We need a guard prong for the back of a robotic mower. Three hang in a row under the battery hatch and help to keep shoes away from the blade.

Take the fixing screw's axis as datum; it lies 82 mm above the ground. The prong lies flat on the rear face of a plastic finger that is 16 mm wide and ends 8 mm below the axis. One M5 screw holds it. Two small ledges on the finger, 5.3 mm either side of the middle, face down 14.2 mm above the axis, and the prong may use them. Its tip must hang at least 25 mm below the axis and stay 45 mm clear of the ground.

When the mower reverses into something, up to 132 N pushes the tip towards the finger. It lives in wet grass and grit. 4,500 a year.

A flat strip does this job, so I laser cut it from 3 mm stainless 304 and tumble it to take the burrs off. No press tool is needed, and there is no coating for grit to wear through.

It is 16 mm wide, like the finger, and runs from 14 mm above the screw to 29 mm below. The tip is then 53 mm above the ground. The top edge is straight and stops 0.2 mm short of the two ledges, so one screw in a 5.5 mm hole is enough: the prong can turn by a few degrees at most.

Pushed from behind, it bends over the finger's lower edge, 21 mm above the tip. 132 N × 21 mm on a 16 × 3 mm section gives 2,770 / 24 = 116 MPa, against a yield of about 205. The corners have a 2 mm radius.

The part in OpenSCAD (millimetres):

```openscad
// Prong.

$fn = 96;

CLEAR_5 = 5.5;

PRONG_Z = 82;
PRONG_W = 16;
PRONG_END = 53;
PRONG_TOP = 96;
PRONG_T = 3;
PRONG_R = 2;

eps = 0.01;

// A rectangle from (x0, y0) to (x1, y1) with corners of radius r.
module box(x0, x1, y0, y1, r) {
    translate([x0 + r, y0 + r])
        offset(r = r)
            square([x1 - x0 - 2 * r, y1 - y0 - 2 * r]);
}

difference() {
    linear_extrude(height = PRONG_T)
        box(-PRONG_W / 2, PRONG_W / 2, PRONG_END - PRONG_Z, PRONG_TOP - PRONG_Z, PRONG_R);
    translate([0, 0, -eps])
        cylinder(h = PRONG_T + 2 * eps, d = CLEAR_5);
}
```
